Hinge pin for the legs of a drilling rig. It passes through two 10 mm plates, 146 apart inside, with holes of 35.25. Between them turns either the leg, on two bushes of 35 bore and 30 length that sit close to the plates, or a cylinder's eye, 35 wide, between two bosses of 35.25 bore that are welded to the plates and reach 52 inward. The leg is the harder case: 75 kN across the pin, moving slowly.

The plates are welded and painted, so the width over them, 166 nominal, can be off by 4 either way, and end play should still be small. On one side a motor swings past, so keep within 10 mm of the plate there. The other side has 20 mm. A crew must be able to take it out on a hillside with simple tools. It stays outdoors all year. Quantity: 160 a year.

One end gets a head, the other a circlip, so the pin comes out with pliers and a tap. The head is 45 across and only 6 high and goes on the motor's side. The tail stands 13 out.

The groove starts 170.5 from the head. That leaves 4.5 over the nominal width for a pack of shims of 0 to 8, picked at fitting, which absorbs the 4 mm either way and leaves 0.5 of play.

The shank is 34.92, to run in a 35 bush. Shear is 75,000 / (2 × 957) = 39 MPa. Bending decides: 37.5 kN at 20.5 mm, from plate to bush, gives about 184 MPa. Quenched and tempered 42CrMo4 has ample reserve and wears better than plain steel. It is turned from bar, with a centre hole in the tail to support it, and zinc-plated. A 1.5 lead on the tail helps it find the far plate.

The model, in CadQuery:

```python
"""Root pin."""

import math
import cadquery as cq

PIN_PLAY = 0.08
END_PLAY = 0.5
CENTRE_HOLE = (3.7, 3.2)  # 60 degrees, across and deep
CLIP = {8: (0.8, 7.6, 1.5, 3.2), 12: (1, 11.5, 1.8, 3.3), 16: (1, 15.2, 2.2, 3.7), 25: (1.2, 23.9, 3, 4.4), 35: (1.5, 33, 3.9, 5.6), 40: (1.75, 37.5, 4.4, 6)}  # DIN 471: thickness, groove, width, lug
SHIMS = {8: (14, 1), 12: (18, 3), 16: (22, 2), 25: (35, 3), 35: (45, 4), 40: (50, 3)}  # DIN 988 packs, outside and mean height: picked at fitting, they take up the scatter of tube, plate and paint
LEG_PIN = 35
STRUT_PIN = 8
BRACKET_GAP = 146
BRACKET_T = 10


def centre_hole(z, inward):
    """The corners of a half section at a centre hole, from its mouth to its tip."""
    return (CENTRE_HOLE[0] / 2, z), (0, z + inward * CENTRE_HOLE[1])


def pin(d, grip, play=PIN_PLAY):
    """A headed pin with room for a pack of shims before its circlip groove; the head bears on z = 0."""
    thick, groove = CLIP[d][:2]
    head, high, shank, lead = d + min(10, d // 2 + 2), min(6, d / 2), d - play, min(1.5, d / 16)
    near = -grip - SHIMS[d][1] - END_PLAY
    far = near - thick - 0.1
    end = -math.ceil(-far + 2 + d / 8)
    half_section = [
        (0, high), (head / 2 - 1, high), (head / 2, high - 1), (head / 2, 0),
        (shank / 2, 0), (shank / 2, near), (groove / 2, near), (groove / 2, far), (shank / 2, far),
        (shank / 2, end + lead), (shank / 2 - lead, end),
        *(centre_hole(end, 1) if d > STRUT_PIN else [(0, end)]),
    ]
    return cq.Workplane("XZ").polyline(half_section).close().revolve(360, (0, 0), (0, 1))


result = pin(LEG_PIN, BRACKET_GAP + 2 * BRACKET_T)
```
